A spring drive is bolted into a welded sheet frame through two square bars, each 20 wide and 120 long. One shaft runs through both drive and frame, in four bearings. Welding scatter means that the gap between each bar and the frame's sheet comes out anywhere from 0.5 to 1.5, so the fitter has to fill it until the shaft turns by hand.

Design what goes into the gap. Datum is the middle of the bar's face. Two M10 bolts pass through the gap on the bar's centre line, 32 to either side. The drive is already in place, with the bolts loosely in, when the fitter finds out how much is missing. The joint is clamped hard afterwards and must not settle. Two gaps a breaker, so 6,000 a year plus spares in each thickness.

The fitter must be able to change the filling without taking the bolts out. So the bolt holes become slots, 11 wide, open towards one long edge. They end in a half round on the centre line, and the shim slides in from the side until it meets the bolts. Behind them 4.5 of metal hold it together as one piece.

The outline is 120 x 20, the same as the bar's face, so the bar is backed from end to end and nothing sticks out. The clamping force does not spread that far: it passes within some 12 of each bolt's axis, where the shim fills the bar's whole width except for the slot.

Steel does not creep under a bolt as plastic would. DC01 sheet is sold in close thicknesses, and I cut the shim from it by laser and zinc plate it. The normal thickness is 1.0. The same outline is cut from 0.5, 0.8 and 1.5 sheet too. With 0.5 and 0.8 stacked for 1.3, that covers the scatter in steps of 0.3 at most. Burrs would falsify the thickness, so the blanks are tumbled.

The part in build123d (millimetres):

```python
"""Tie shim. Chosen from 0.5, 0.8, 1 and 1.5 so that the main shaft slides through its four bearings and turns by hand."""

from build123d import *

CLEAR = {3: 3.4, 4: 4.5, 5: 5.5, 6: 6.6, 8: 9, 10: 11, 12: 13, 16: 17}
LEFT_IN = 50
RIGHT_IN = -70
SPAN = LEFT_IN - RIGHT_IN
MIDDLE_Y = (LEFT_IN + RIGHT_IN) / 2
TIE = 20
TIE_BOLT_YS = (MIDDLE_Y - 32, MIDDLE_Y + 32)
TIE_SHIM = 1

with BuildPart() as shim:
    with BuildSketch():
        Rectangle(SPAN, TIE)
        with Locations(*[(y - MIDDLE_Y, TIE / 2) for y in TIE_BOLT_YS]):
            SlotCenterToCenter(TIE, CLEAR[10], rotation=90, mode=Mode.SUBTRACT)
    extrude(amount=TIE_SHIM)

result = shim.part
```
